Users drop an 8 kg battery into a drone from above, often in gloves and in a hurry. It needs a guide at each end to bring it down square onto its connector and hold it fore and aft in flight.

Datum: the foot of the metal cradle's side wall, at floor level, on the battery's centre line. The wall is flat, 2.5 mm thick and 190 mm high, with 4.5 mm holes at heights 25 and 125; screws can only come from outside. The battery's end is 10.5 mm inward from the wall. It has an upright groove, 16.4 mm wide and 9 mm deep, over its full height of 237 mm. Stay below the battery's top.

In a hard manoeuvre each guide takes about 80 N sideways. Grit gets into the groove. 600 a year.

The guide is a rail that fills the groove loosely. It stands 19 mm off the wall, 0.5 mm short of the groove's bottom, and is 16 mm wide at the wall, tapering to 15.3 mm. That leaves about 0.4 to 0.5 mm on each side for grit.

Glass-filled nylon stands up to the rubbing and the knocks of an 8 kg pack. The rail runs from 6 to 220 mm above the floor, so its tip stands 30 mm above the wall. Over the last 20 mm it narrows from 16 to 10 mm, and over the last 24 mm its face slopes back by 7 mm. The battery can arrive a few millimetres off in either direction and still find its way.

A solid rail would sink and warp, so it is hollow from the wall side with 2.5 mm walls. Two bosses inside, braced by short ribs, take thread-forming screws from outside the cradle.

The model, in CadQuery:

```python
"""Battery guide. A hollow rail, pointed both ways at the top, that runs in the groove at the pack's end.

y is height, with the cradle's floor at y = 315 (PACK_Z); z runs inward from the wall's inner face."""

import cadquery as cq

DRAFT = 1.0
FINE_DRAFT = 0.6
PILOT = 3.4  # for 4.2 thread-forming screws
WALL = 2.5
PACK_Z = 315
GUIDE_SCREWS = (340, 440)


def mirrored(half):
    """The corners of a symmetric outline, from those of its right half."""
    return [*half, *[(-x, y) for x, y in reversed(half)]]


def outline(corners, radius):
    """A polygon with rounded corners."""
    return cq.Sketch().polygon([*corners, corners[0]]).vertices().fillet(radius)


low, high, screws = PACK_Z + 6, 535, [(0, z) for z in GUIDE_SCREWS]

room = (
    cq.Workplane("XY")
    .placeSketch(outline(mirrored([(5.5, low + WALL), (5.5, high - 20), (2.8, high - WALL)]), 1))
    .extrude(19 - WALL, taper=DRAFT)
)
room = room.cut(
    cq.Workplane("YZ")
    .polyline([(high - 24, 19 - WALL), (high, 12 - WALL), (high, 19)])
    .close()
    .extrude(9, both=True)
)

guide = (
    cq.Workplane("XY")
    .placeSketch(outline(mirrored([(8, low), (8, high - 20), (5, high)]), 2))
    .extrude(19, taper=DRAFT)
)
guide = guide.cut(
    cq.Workplane("YZ")
    .polyline([(high - 24, 19), (high, 12), (high, 20)])
    .close()
    .extrude(9, both=True)
)
guide = guide.cut(room)

# screw posts, each with a rib across the room; they narrow toward the wall
base = cq.Workplane("XY").workplane(offset=-17, invert=True)  # at z = 17, facing down
rib = base.rect(13, 2).extrude(17, taper=DRAFT)
post = base.circle(8.2 / 2).extrude(17, taper=DRAFT)
for x, y in screws:
    guide = guide.union(rib.translate((x, y, 0))).union(post.translate((x, y, 0)))

pilots = cq.Workplane("XY").pushPoints(screws).circle(PILOT / 2).extrude(14, taper=FINE_DRAFT)
guide = guide.cut(pilots)

result = guide
```
